The tubular guard rail on a street sweeper's nose, 32 mm across with a 3 mm wall, needs four threaded anchors, 600 a year, all of one kind. Each sits in a hole in the steel rail and takes an M8 screw that enters up to 13 mm. At two places the anchor's face must stand 9 mm proud of the rail, to pass a plastic cover and meet a steel bracket; at the other two it must be flush with the rail's surface. People will lean on the rail with 500 N.

One length has to suit both depths. Flush with the surface, the anchor has 29 mm to the rail's far wall along its middle, but the wall curves in and meets its chamfered edge at 26.5 mm; standing 9 mm proud, it must still pass well through the near wall. At 26 mm it does both, the first only just: 0.5 mm free at the edge in the first case, 17 mm inside the rail in the second.

A diameter of 16 mm leaves 4 mm of steel round the M8 thread. If one proud anchor took the whole 500 N sideways, at the rail's middle and so 25 mm from the bracket, it would see 500 N x 25 mm on about 377 mm³, or 33 MPa; S235 yields at 235 MPa.

The thread is blind and 18 mm deep, so the screw never bottoms and no water enters the rail through it. The part is turned from S235 bar with 0.4 mm chamfers, then welded all round.

The model, in CadQuery:

```python
"""Rail post."""

import cadquery as cq

RAIL_POST = (16, 26)


def tapped_post(d, length, thread, depth=None):
    """A round post with a thread through it, or a blind one in its top."""
    return (
        cq.Workplane("XY")
        .circle(d / 2)
        .extrude(length)
        .edges("%CIRCLE")
        .chamfer(0.4)
        .faces(">Z")
        .workplane()
        .hole(thread, depth)
    )


result = tapped_post(*RAIL_POST, 8, 18)
```
